Under the deck of a palletizing robot's base, a part is needed that takes the six M12 screws of the pedestal's foot; they stand at x = -115, 0 and 115 mm and y = ±101 mm from the pedestal's axis. It lies against the underside of the 4.76 mm deck sheet, between two square steel tubes along x, evenly either side of that axis, whose facing sides are 251.45 mm apart, whose tops are level with that underside, and whose corners have a 12 mm radius; the structure is all welded. The M12 x 40 screws come from above through a foot plate, 280 x 240 mm and 19.05 mm thick, and the deck, and an emergency stop of the arm tilts the pedestal with about 1,300 N m. 400 a year.

The deck sheet is too thin to hold a thread, so the screws need a thick plate that passes their pull into both tubes. In a stop, the three screws on one side pull against the foot plate's far edge, 221 mm away: 1,300 / 0.221 / 3 = about 2 kN each.

I take S235 plate, 19.05 mm thick, which welds to the tubes without trouble. Of each screw 40 − 19.05 − 4.76 = 16.2 mm is left for the thread, 1.3 diameters, and its tip stays inside the plate. The thickness also serves the weld: the tubes' corners curve away for the first 12 mm, and the plate reaches 7 mm further, onto their flat sides.

It is 251.25 mm wide, which nominally leaves 0.1 mm a side. Plasma strays by more than that, up to about 1 mm over the width, so the tubes are pushed up to the plate as cut before they are welded; that moves each by 0.6 mm at most. At 340 mm long it runs 55 mm past the end screws. The outline is plasma-cut with 10 mm corners, then the six holes are drilled and tapped right through.

CAD program (FreeCAD, mm):

```python
"""Seat plate."""

import FreeCAD as App
import Part
from FreeCAD import Vector

RAIL = 82.55
RAIL_Y = 167
PLATE_T = 19.05
SEAT_L, SEAT_W = 340, 2 * RAIL_Y - RAIL - 0.2  # the rails are pushed up to it for welding
SOLE_BOLTS = [(x, y) for x in (-115, 0, 115) for y in (-101, 101)]


def seat_holes():
    return [Part.makeCylinder(12 / 2, PLATE_T + 3, Vector(x, y, -1.5)) for x, y in SOLE_BOLTS]


plate = Part.makeBox(SEAT_L, SEAT_W, PLATE_T, Vector(-SEAT_L / 2, -SEAT_W / 2, 0))
corners = [e for e in plate.Edges if e.BoundBox.ZLength > PLATE_T / 2]
plate = plate.makeFillet(10, corners)
plate = plate.cut(seat_holes())

result = plate
Part.show(result)
```
